A UV-C air chamber in a mobile robot needs its top closed, with a fan drawing air out through it. 50 a year.

Datum: centre of the chamber's top opening.
- The chamber is 197 mm wide and 133 mm deep inside, with 1.5 mm sheet walls at both sides and in front. The sides are reached from outside only. Each side wall has two 3.3 mm rivet holes 10 mm below its top edge, one 48 mm from the datum toward the lid and one 14 mm toward the front.
- The back is open and shut by a removable lid. The lid's foam strip needs a flat band at least 8 mm high across the top edge.
- The fan stands above on the datum: 120 mm frame, 116 mm bore, M4 screws on a 105 mm square, driven from above.
- A lid sensor sits on top: two M3 screws 16 mm apart in a row parallel to the lid, centred 79 mm to the left, as seen from the lid, and 45 mm toward the lid.
- Stray UV-C below; up to 100 Pa across the part; no leaks.

UV-C ages plastics, so this is 1.5 mm aluminium sheet, laser cut and folded. Three lips point down. The two side lips are 16 mm high and lie against the chamber walls. Each has two 3.3 mm holes for blind rivets, which set from outside. The back lip is 12 mm high, 9 mm of it flat below the bend, and gives the lid's foam its band.

The plate is 132.8 mm deep, which leaves 0.2 mm to slide in. The side lips stop short of the back lip so that the folds do not collide. The side seams, the front edge and the small openings left at the corners are closed with silicone sealant.

A 116 mm hole matches the fan's bore. A spanner is hard to hold under the fan, deep inside the chamber, so the four fan holes are 5.4 mm for self-clinching M4 nuts. Two 3.4 mm holes take the sensor.

CAD program (FreeCAD, mm):

```python
"""Chamber roof. Its origin is the datum, on the top face. The part is drawn with the lid toward -Y; DUCT_FRONT, DUCT_BACK and SWITCH_Y count the other way, toward the lid."""

import FreeCAD as App
import Part
from FreeCAD import Vector

THIN = 1.5
BAR = 20
FRAME_BACK = 138
DUCT_X = 100
DUCT_FRONT = 15
DUCT_BACK = FRAME_BACK + BAR / 2 + THIN
DUCT_Y = (DUCT_FRONT + THIN + DUCT_BACK) / 2
DUCT_DEPTH = DUCT_BACK - DUCT_FRONT - THIN - 0.2
BAFFLE_LIP = 16
SEAL_LIP = 12
RIVET_DROP, RIVET_Y, RIVET_HOLE = 10, (-48, 14), 3.3
FAN_HOLES = 105
FAN_BORE = 116
SWITCH_X = 79
SWITCH_Y = 128
SWITCH_HOLES = 16
CLEAR = {3: 3.4, 4: 4.5, 5: 5.5, 6: 6.6, 8: 9}
CLINCH = {3: (4.2, 6.3, 1.5), 4: (5.4, 7.9, 2)}
SIDES = (-1, 1)


def grid(wide, deep, x=0, y=0):
    """The four corners of a rectangle about x, y."""
    return [Vector(x + i * wide / 2, y + j * deep / 2, 0) for j in SIDES for i in SIDES]


def holes(part, d, spots, axis=Vector(0, 0, 1), reach=10):
    """Feature: holes along an axis, so far to each side of their spots."""
    return part.cut([Part.makeCylinder(d / 2, 2 * reach, spot - axis * reach, axis) for spot in spots])


def rounded(box, r, *sides):
    """A box with its top edges filleted on the sides that face these directions."""
    bounds = box.BoundBox
    edges = [e for e in box.Edges
             if abs(e.CenterOfMass.z - bounds.ZMax) < 1e-3
             and any((e.CenterOfMass - bounds.Center).dot(side) > 1e-3 for side in sides)]
    return box.makeFillet(r, edges)


FAN_SPOTS = grid(FAN_HOLES, FAN_HOLES)
SWITCH_SPOTS = [Vector(-SWITCH_X - s * SWITCH_HOLES / 2, DUCT_Y - SWITCH_Y, 0) for s in SIDES]


def duct_plate(depth):
    """A plate across the chamber, with a lip down each side for the rivets and a sealing lip. Its seams and corners are closed with silicone sealant."""
    x, root = DUCT_X - 2 * THIN, -DUCT_DEPTH / 2

    # Plate with the side lips; inside radii of THIN
    left, right = Vector(-1, 0, 0), Vector(1, 0, 0)
    start, length = root + 3 * THIN, depth - 4 * THIN
    outer = Part.makeBox(2 * (x + THIN), length, BAFFLE_LIP, Vector(-x - THIN, start, -BAFFLE_LIP))
    inner = Part.makeBox(2 * x, length + 2, BAFFLE_LIP, Vector(-x, start - 1, -THIN - BAFFLE_LIP))
    plate = rounded(outer, 2 * THIN, left, right).cut(rounded(inner, THIN, left, right))

    # Plate with the sealing lip
    front = Vector(0, -1, 0)
    half = x - THIN - 0.5
    outer = Part.makeBox(2 * half, depth, SEAL_LIP, Vector(-half, root, -SEAL_LIP))
    inner = Part.makeBox(2 * half + 2, depth, SEAL_LIP, Vector(-half - 1, root + THIN, -THIN - SEAL_LIP))
    seal = rounded(outer, 2 * THIN, front).cut(rounded(inner, THIN, front))

    plate = plate.fuse(seal).removeSplitter()
    return holes(plate, RIVET_HOLE, [Vector(0, y, -RIVET_DROP) for y in RIVET_Y], Vector(1, 0, 0), DUCT_X)


roof = duct_plate(DUCT_DEPTH)
roof = holes(roof, FAN_BORE, [Vector(0, 0, 0)])
roof = holes(roof, CLINCH[4][0], FAN_SPOTS)
roof = holes(roof, CLEAR[3], SWITCH_SPOTS)

result = roof
Part.show(result)
```
